In a blood analyzer, an upright rod drives a needle through tube caps and carries its liquid line inside.

Heights are along the rod's axis from one fixed plane, with the rod raised:

- Two bronze bushes guide it, bore 8.00 mm, at z −6 to 12 and 40 to 58.
- A pinion of module 0.5 with 25 teeth drives it. The pinion's axis is 9.73 mm from the rod's, at z 32.
- Stroke: 130 mm down. Both bushes must still guide the rod at the end.
- Piercing takes 44 N, with peaks of 80 N.
- A line of 1.6 mm outside diameter runs down through it.
- Below z −6 a plastic union nut, M8 x 1.25 and 15 mm across, presses a ferrule with a 60° cone, 4.8 mm wide, up against the rod's end. That joint must seal at 2 bar.

Splashes of plasma and rinse reach the rod. One a machine, 150 machines a year.

Guide, gear rack and pipe in one piece keep the moving parts few. I gun-drill stainless 303 bar, which resists splashes and cuts cleanly. The rod is turned, ground to 7.96 mm for 0.04 mm of play in the bushes, and the rack is cut last. Tumbling takes off burrs that would score the bronze.

The 3 mm bore passes the line easily. The rack's teeth lie between z 20 and 170. The pinion meets the rod from z 32 to 162, so it never runs off them. About 1.36 mm of wall remains between tooth gap and bore. A tooth is about 3.9 mm wide at the pitch line, so the peak of 80 N gives 80 / (3.9 × 0.5 × 0.45) = 91 MPa.

The top ends at z 184. At full stroke 14 mm of rod is still in the upper bush.

Below, an M8 thread 12.5 mm long ends in a relief groove. A 60° cone, 4.6 mm wide, is sunk in the end face; it squeezes the ferrule onto the line.

The model, in CadQuery:

```python
"""Z rod."""

import math
import cadquery as cq

HEAD_Z = (5, 47)
MODULE = 0.5
PINION_TEETH = 25
ROD_D, ROD_Z, RACK_TEETH_Z = 7.96, (-21, 184), (20, 170)
PINION_AT = (MODULE - ROD_D / 2 - MODULE * PINION_TEETH / 2, 32)  # x, z
BUSH_H = 11
CHUCK_Z = (-31, HEAD_Z[0] - BUSH_H)
CHUCK_THREAD = (8, 1.25)
ROD_SHOULDER = CHUCK_Z[1] + 0.5
ROD_BORE = 3
SEAT_D = 4.6
SEAT_ANGLE = 60


def front(y):
    """A workplane seen from the front: x, z. It extrudes toward -y."""
    return cq.Workplane("XZ", origin=(0, y, 0))


def spun(profile):
    """Revolves a profile of (diameter, z) about the z axis."""
    return front(0).polyline([(d / 2, z) for d, z in profile]).close().revolve(360, (0, 0, 0), (0, 1, 0))


BACKLASH = 0.04
RACK_PITCH = math.pi * MODULE
RACK_GAPS = [z for k in range(-20, 120) if RACK_TEETH_Z[0] < (z := PINION_AT[1] + k * RACK_PITCH) < RACK_TEETH_Z[1]]
ROD_RELIEF = (6.2, 3)  # diameter and width


def on_seat(d):
    """The point of the ferrule's cone that has the diameter d."""
    return d, ROD_Z[0] + (SEAT_D - d) / 2 / math.tan(math.radians(SEAT_ANGLE / 2))


def make_z_rod():
    line, slope, half = MODULE - ROD_D / 2, math.tan(math.radians(20)), RACK_PITCH / 4 + BACKLASH / 2
    d, neck, relief = CHUCK_THREAD[0], ROD_RELIEF[0], ROD_SHOULDER - ROD_RELIEF[1]
    rod = spun([on_seat(ROD_BORE), on_seat(SEAT_D), (d - 1.4, ROD_Z[0]), (d, ROD_Z[0] + 0.7), (d, relief), (neck, relief), (neck, ROD_SHOULDER), (ROD_D, ROD_SHOULDER), (ROD_D, ROD_Z[1] - 0.5), (ROD_D - 1, ROD_Z[1]), (ROD_BORE, ROD_Z[1])])
    deep = 1.25 * MODULE
    gaps = front(ROD_D)
    for z in RACK_GAPS:
        gaps = gaps.polyline([
            (line - deep, z - half - deep * slope),
            (line + deep, z + deep * slope - half),
            (line + deep, z + half - deep * slope),
            (line - deep, z + half + deep * slope),
        ]).close()
    return rod.cut(gaps.extrude(2 * ROD_D))


result = make_z_rod()
```
